Drivers and inspectors must be able to read the electricity meter inside a charger without opening it. Please design the pane for the opening in its side wall.

Datum: the opening's centre, on the wall's outer face.

- **Wall:** 3 mm plastic. The opening is 62 mm wide and 78 mm high, with 4 mm corners. Four 3.4 mm screw holes lie at (±27, ±49) mm. Screws can be reached only from inside, and must stay out of reach from outside.
- **Seal:** a 5 mm foam gasket, 72 × 114 mm, to be squeezed by 25 to 35 %. It has 8.5 mm holes round the screws.
- **Meter:** its front ends about 5 mm inside the wall.
- **Room outside:** 18 mm from the wall.

The pane comes off at service, when terminals behind it are tightened, so its threads must last. Expect sun, rain, −35 to +55 °C and blows to IK10. One per charger, 20,000 a year.

Clear polycarbonate is chosen because the pane must be read through and must also take blows; IK10 is to be tested. The grade is UV-stabilised, since plain polycarbonate yellows and turns brittle in the sun. It is moulded in polished steel and gated on the flange's outer edge, out of the line of sight.

The flange is 72 × 114 × 2.5 mm and covers the gasket. Four bosses on its back, 3.6 mm high, pass through the gasket and rest on the wall. They fix the squeeze at 28 %.

The bosses hold M3 inserts, which survive repeated service better than threads in plastic. Their seats are 6.8 mm deep, but boss and flange together give only 6.1 mm. Each boss therefore also stands 2.5 mm proud in front, which leaves 1.8 mm of plastic over the seat. Nothing can be unscrewed from outside, and no water gets through.

A hollow collar, 61.4 × 77.4 mm at its root, enters the opening with about 0.5 mm of play on each side and centres the pane. It ends level with the wall's inner face, clear of the meter.

The model, in CadQuery:

```python
"""Meter window. z = 0 is the flange's back, 3.6 outside the wall's outer face; z points outward."""

import cadquery as cq


def corners(dx, dy, y=0):
    return [(sx * dx, y + sy * dy) for sy in (-1, 1) for sx in (-1, 1)]


INSERT_SEAT = 6.8  # depth of a blind seat for an insert of 6
WALL = 3
DRAFT = 1
BORE_DRAFT = 0.6
SHUT_OFF = 5
ROOT_R = 0.7
POLE = 18
POLE_SCREW_Y = 35
POLES = [(k - 1.5) * POLE for k in range(4)]
SIDE_OPENING_R = 4
SPIGOT_PLAY = 0.3
SIDE_OPENING = (2 * (POLES[-1] + SIDE_OPENING_R), 2 * (POLE_SCREW_Y + SIDE_OPENING_R))
SIDE_SCREWS, SIDE_BOSS, SIDE_BOSS_Z, SIDE_FLANGE = corners(27, 49), 7.6, 5, (72, 114)
SIDE_GAP = 3.6
PANE_T = 2.5
DOOR_R = 8


def rounded(size, radius):
    return cq.Sketch().rect(*size).vertices().fillet(radius)


def grown(size, margin):
    return size[0] + 2 * margin, size[1] + 2 * margin


def posts(d, z0, z1, draft):
    """Round bosses or holes at the side screws, d across at z0, narrowing toward z1."""
    return (
        cq.Workplane("XY", origin=(0, 0, z0))
        .pushPoints(SIDE_SCREWS)
        .circle(d / 2)
        .extrude(z1 - z0, taper=draft)
    )


rim = -SIDE_GAP - WALL

pane = cq.Workplane("XY").placeSketch(rounded(SIDE_FLANGE, DOOR_R)).extrude(PANE_T)
spigot = (
    cq.Workplane("XY")
    .placeSketch(rounded(grown(SIDE_OPENING, -SPIGOT_PLAY), SIDE_OPENING_R - SPIGOT_PLAY))
    .extrude(rim, taper=2)
)
pocket = (
    cq.Workplane("XY", origin=(0, 0, rim))
    .placeSketch(rounded(grown(SIDE_OPENING, -2), 2))
    .extrude(-rim, taper=2)
)

# Bosses through a flange, shut on the outside
part = (
    pane.union(spigot)
    .union(posts(SIDE_BOSS, 0, -SIDE_GAP, DRAFT))
    .union(posts(SIDE_BOSS, PANE_T, SIDE_BOSS_Z, SHUT_OFF))
)

# Feet of the spigot and bosses, and the rim of the flange
part = part.edges(cq.selectors.BoxSelector((-50, -70, -0.01), (50, 70, 0.01))).fillet(0.4)

# Feet of the bosses on the front
part = part.edges(
    cq.selectors.BoxSelector((-30, -52, PANE_T - 0.01), (30, 52, PANE_T + 0.01))
).fillet(ROOT_R)

# Inside of the spigot and the seats of the inserts
result = part.cut(pocket).cut(posts(4, -SIDE_GAP, INSERT_SEAT - SIDE_GAP, BORE_DRAFT))
```
